Driven wheel body for a floor-cleaning robot, between a soft tyre and a gearbox shaft. Measure z along the axle, positive toward the gearbox, in mm.
- Tyre: TPE, 66 outside, about 55 inside, 17 wide, centred at z −10. It must not creep sideways or turn.
- Shaft: a hexagon 6.6 across flats from z −5 to −12.3, with a 2.3 pilot hole in its end.
- Screw: thread-forming, 2.9 × 9.5, with a head 5.5 across and 2.4 high.
- Bearing: inner ring 8 × 10.6, its face at z −5.
- The gearbox's bearing boss, 20.5 across, reaches from z 0 to −5 and does not turn.
- A fixed wall stands at z −20.
- Load: 12 N of weight and up to 0.6 N m.
- Hair and wet dust must be kept from the bearing.
- 100,000 a year.

Torque, tyre grip and hair decide this part. I mould it in ABS, then mould the TPE tyre over it, so that it bonds and cannot turn. A 0.7 mm ridge round the 55 mm rim locks the tyre sideways.

The hub has a hexagonal socket 6.7 across, so the screw carries no torque. At 0.6 N m the flanks press with about 11 MPa over the 7.3 mm engaged, well within ABS. The socket's floor lies at z −13, 0.7 beyond the shaft's end. The screw can therefore pull the hub's face hard against the bearing's inner ring. Its head sits at z −15, inside the tyre's width.

A 2 mm web joins hub and rim, stiffened by six ribs 1.2 thick.

A ring on the web reaches over the gearbox's boss by 3.5 mm, with a gap of just under 1 mm. Hair has to go round that corner before it reaches the bearing. Wet dust can still pass a gap that wide, so the ring alone doesn't meet the brief. The bearing must have rubber seals of its own, so I ask the gearbox's designer for a 688-2RS, 8 × 16 × 5. Its seals stop the wet dust that passes the ring. Until the gearbox has this bearing, that need isn't met. The hub's face is 10.2 across, so it presses only on the 10.6 inner ring and stays clear of the seal.

CAD program (CadQuery, mm):

```python
"""Wheel."""

import math
import cadquery as cq

WALL = 2
LARGE_CLEAR = 3.2
WHEEL_D = 66
TYRE_W = 17
TYRE_T = 3.5
TREAD_H = 2
TRACK = 210
ARM_X = 115

WHEEL_HEX, WHEEL_SEAT = 6.6, -15
RIM_R, TYRE_MID = WHEEL_D / 2 - TREAD_H - TYRE_T, TRACK / 2 - ARM_X


def rim_face():
    """The rim with its ridge, over which the tyre is moulded."""
    return [(RIM_R + out, TYRE_MID + along) for out, along in ((-0.1, -TYRE_W / 2), (0, -1), (0.7, 0), (0, 1), (-0.1, TYRE_W / 2))]


a, b, root = TYRE_MID - TYRE_W / 2, TYRE_MID + TYRE_W / 2, WALL / 2
profile = [
    (0, WHEEL_SEAT), (5.1, WHEEL_SEAT), (5.2, TYRE_MID - 1), (RIM_R - 2.1, TYRE_MID - 1), (RIM_R - 1.9, a),
    *rim_face(),
    (RIM_R - 1.9, b), (RIM_R - 2.1, TYRE_MID + 1), (12.8, TYRE_MID + 1), (12.6, b),
    (11.2, b), (11, TYRE_MID + 1), (5.2, TYRE_MID + 1), (5.1, -5), (0, -5),
]
wheel = (
    cq.Workplane("XZ")
    .polyline(profile)
    .close()
    .revolve(360, (0, 0, 0), (0, 1, 0))
    .edges("%CIRCLE")
    .filter(lambda e: abs(e.Center().z - TYRE_MID) < 1.5 and e.radius() < RIM_R - 1)
    .fillet(root)
)

# spokes
spoke_start, spoke_end = 4.8, RIM_R - 1.5
spokes = (
    cq.Workplane("XY", origin=(0, 0, TYRE_MID - 4))
    .polarArray((spoke_start + spoke_end) / 2, 0, 360, 6)
    .rect(spoke_end - spoke_start, 1.2)
    .extrude(3)
)

hex_depth = -5 - (WHEEL_SEAT + 2)
hex_top = WHEEL_HEX + 0.1
hex_bottom = hex_top - 2 * hex_depth * math.tan(math.radians(0.5))
hex_pocket = (
    cq.Workplane("XY", origin=(0, 0, -5))
    .polygon(6, hex_top / math.cos(math.pi / 6))
    .workplane(offset=-hex_depth)
    .polygon(6, hex_bottom / math.cos(math.pi / 6))
    .loft(ruled=True)
)
screw_hole = cq.Workplane("XY", origin=(0, 0, WHEEL_SEAT)).circle(LARGE_CLEAR / 2).extrude(2)

result = wheel.union(spokes).cut(hex_pocket).cut(screw_hole)
```
